The fast shaft of a robot joint, with a cable tube of Ø11 turning slowly inside it. Positions run from the front bearing's gear-side face.

- Bearings 20 x 27 x 4 at 0 to 4 and 18.7 to 22.7.
- Gear input: Ø20 bore, seated on the shaft's end at -4.5, four M2 screws on Ø16.
- Magnet ring: bore 26, at 8 to 18, bonded.
- Brake clutch from 23.5 up: a wave spring of 25 N, then a washer and a hub with Ø16 bores and two flats 15 apart, and between these two a toothed brake ring and its linings, whose round bores let them slip. All are held by a 16 x 1 circlip whose lower face is at 29.
- A seal 2 long and a bush 3 long, both about Ø12.8, sit inside the far end and run on the tube.
- An encoder ring on the tube starts at 31.6.
- 3000 rpm; 0.37 N m peak from the motor, 0.24 from the brake.
- 900 a year.

Room is the difficulty, not torque: bearings, magnets, clutch and seal all share a shaft 35.8 mm long with a tube through it. Tempered 42CrMo4 allows thin walls, fine threads and ground journals. The shaft is turned from bar.

The Ø12 bore leaves 0.5 mm round the tube. The two journals are ground to Ø20.01 for a light press, and each bearing stops at a shoulder. A Ø28 collar, 2 mm wide, sets the magnet ring's position on its Ø25.96 drum.

The far end steps down to Ø15.96 with two flats milled 14.96 apart, which drive the clutch without a separate key. Inside it a Ø12.8 seat, 5 mm deep, takes seal and bush. That leaves 1.1 mm of wall behind the flats, where 0.24 N m causes less than 1 MPa.

The four M2 threads are 5 mm deep in a 4 mm wall, with 1 mm of metal on each side. The shaft ends 0.3 mm short of the encoder ring.

The part in FreeCAD (millimetres):

```python
"""Small rotor shaft. The front bearing's gear-side face, from which the brief measures, lies at z = -2; +z runs to the clutch."""

import math

import FreeCAD as App
import Part
from FreeCAD import Vector

FIT = 0.02  # off the radius of a spigot or a bonded seat
PRESS = 0.005  # on the radius of a journal (k5) or a dowel (m6)
LEAD = 0.5  # lead-in chamfer
PITCH = {2: 0.4}
BUSH, TUBE_SEAL = 3, 2  # lengths of the bush that steadies a cable tube and of the lip seal under it
LINING = 0.5
ENCODER_T = 1.5

end = -40
# Strain wave set, size 14
bearing_w, cup = 10, 18.5
wave_screw, wave_circle, wave_screws, wave_web = 2, 8, 4, 4
# Motor, shaft and its bearings
web_top, stack, winding, magnet_bore, overhang = 2, 8, 4, 13, 1
journal, ball_inner, ball_w = 10, 11.3, 4
shaft_bore, bush_seat, neck, flat = 6, 6.4, 8, 7.5
rear_bearing, plate_top = 16.7, 22.5
# Brake, encoders and board
brake_t, clip_t, clip_groove = 1.21, 1, 7.6
clutch, thrust_t, clutch_floor = 1.2, 0.61, 1.5
pillar = 10

# levels along the axis
bearing_low = end + 1
cup_low = bearing_low + bearing_w
spline_low = cup_low + cup
shaft_low = spline_low + wave_web
stack_low = web_top + 1 + winding
magnet_low, magnet_high = stack_low - overhang, stack_low + stack + overhang
neck_low = rear_bearing + ball_w + 0.8
thrust_low = neck_low + clutch
brake_low = thrust_low + thrust_t + LINING
clutch_top = brake_low + brake_t + LINING
clip_low = clutch_top + clutch_floor
board_low = plate_top + pillar
encoder_top = board_low - 1.4
shaft_high = encoder_top - ENCODER_T - 0.3


def polar(r, angle):
    return r * math.cos(math.radians(angle)), r * math.sin(math.radians(angle))


def chamfered(corners):
    """The points of an outline; a corner (r, z, c) is broken by a chamfer c."""
    points = []
    for before, corner, after in zip(corners[-1:] + corners[:-1], corners, corners[1:] + corners[:1]):
        if len(corner) == 2:
            points.append(corner)
            continue
        for other in (before, after):
            share = corner[2] / math.dist(corner[:2], other[:2])
            points.append((corner[0] + (other[0] - corner[0]) * share, corner[1] + (other[1] - corner[1]) * share))
    return points


def half_section(corners):
    """The face that a round piece is revolved from."""
    points = [Vector(r, 0, z) for r, z in chamfered(corners)]
    return Part.Face(Part.makePolygon(points + points[:1]))


def rotor_shaft_outline():
    ground, shoulder, drum, neck_r, collar_low = journal + PRESS, ball_inner - 0.2, magnet_bore - FIT, neck - FIT, magnet_low - 2
    seat = shaft_high - BUSH - TUBE_SEAL
    return [(shaft_bore, shaft_low), (ground, shaft_low, 0.3), (ground, web_top), (shoulder, web_top), (shoulder, collar_low),
            (magnet_bore + 1, collar_low), (magnet_bore + 1, magnet_low), (drum, magnet_low), (drum, magnet_high, LEAD), (shoulder, magnet_high),
            (shoulder, rear_bearing), (ground, rear_bearing), (ground, neck_low, 0.3), (neck_r, neck_low), (neck_r, shaft_high, 0.3),
            (bush_seat, shaft_high, 0.3), (bush_seat, seat), (shaft_bore, seat)]


shaft = half_section(rotor_shaft_outline()).revolve(Vector(0, 0, 0), Vector(0, 0, 1), 360)

# Floor radius, lower and upper flank (DIN 471)
floor, low, high = clip_groove, clip_low - 0.1, clip_low + clip_t
groove = Part.makeCylinder(journal, high - low, Vector(0, 0, low))
groove = groove.cut(Part.makeCylinder(floor, high - low, Vector(0, 0, low)))
shaft = shaft.cut(groove)

# Flats on the neck
for x in (flat - FIT, -(flat - FIT) - neck):
    shaft = shaft.cut(Part.makeBox(neck, 2 * neck, shaft_high - neck_low, Vector(x, -neck, neck_low)))

# Tapped holes for the wave generator
depth = 5
pilot, pilot_depth = wave_screw - PITCH[wave_screw], depth + 2 * PITCH[wave_screw]
for k in range(wave_screws):
    place = Vector(*polar(wave_circle, 360 * k / wave_screws), shaft_low)
    shaft = shaft.cut(Part.makeCylinder(wave_screw / 2, depth, place))
    shaft = shaft.cut(Part.makeCylinder(pilot / 2, pilot_depth, place))

result = shaft.removeSplitter()
Part.show(result)
```
